Inside each folding arm of the drone, a corrugated plastic conduit of 18.5 mm outside diameter carries power leads, a signal cable and a hose. When the arm folds by 120°, the conduit is dragged over the edge of the aluminium arm socket and about 63 mm of it slides out; when the arm opens, it slides back. Design what protects it there.

Measured from the socket's flat end face, the bore is 30 mm in diameter and 10 mm deep. There it meets the end of a carbon tube with a 34 mm bore. The end face shuts hard against another aluminium face, so nothing may stand proud of it. The hinge pin is 30 mm to one side of the bore's axis.

Loads are only the drag of the loom. Water and pesticide get in. We use 1,200 a year.

A conduit dragged round a sharp metal edge would wear through, so the socket gets a smooth bell mouth. Acetal slides well on plastic and takes up little water, and a ring this size is turned from rod without any tooling.

The outside is 30.2 mm in a 30 mm bore, and only this press holds the ring. Over 30 mm, acetal shrinks 0.0026 mm more than aluminium for each degree of cooling, and creep takes about half the press in time, so with a press of 0.08 mm the ring would come loose some 15° below the temperature at which it was fitted. The conduit could then drag it out into the closing joint or push it into the wider tube. By the same sum, 0.2 mm holds to about 38° below, which is -18 °C for a ring fitted at 20 °C, far colder than any weather for spraying. The ring starts 0.3 mm behind the end face, clear of the closing joint, and ends level with the bore at 10 mm.

The bore is 25 mm, and the press closes it by about 0.2 mm, leaving 3.1 mm all round the conduit, which comes out at an angle when the arm is folded. The mouth widens to 28.6 mm over the first 3.7 mm, in two steps of slope. The inner end is chamfered by 1 mm, so that the conduit's ridges don't catch on their way out of the tube.

The part in build123d (millimetres):

```python
"""Cable liner. A bell mouth in the socket, over which the conduit slides."""

from build123d import *

TUBE_X = 10
LINER_D, LINER_BORE, LINER_FLARE, LINER_PRESS = 30, 25, 1.8, 0.2  # the press allows for creep and cold
LINER_R = (LINER_D + LINER_PRESS) / 2
LINER_OUTSIDE = [(LINER_R - 0.4, TUBE_X), (LINER_R, TUBE_X - 0.4), (LINER_R, 0.3)]
LINER_INSIDE = [(LINER_BORE / 2 + LINER_FLARE, 0.3), (LINER_BORE / 2 + 0.6, 1.5), (LINER_BORE / 2, 4), (LINER_BORE / 2, TUBE_X - 1), (LINER_BORE / 2 + 1, TUBE_X)]
profile = LINER_OUTSIDE + LINER_INSIDE

with BuildPart() as piece:
    with BuildSketch(Plane.XZ):
        Polygon(*profile, align=None)
    revolve(axis=Axis.Z)

result = piece.part
```
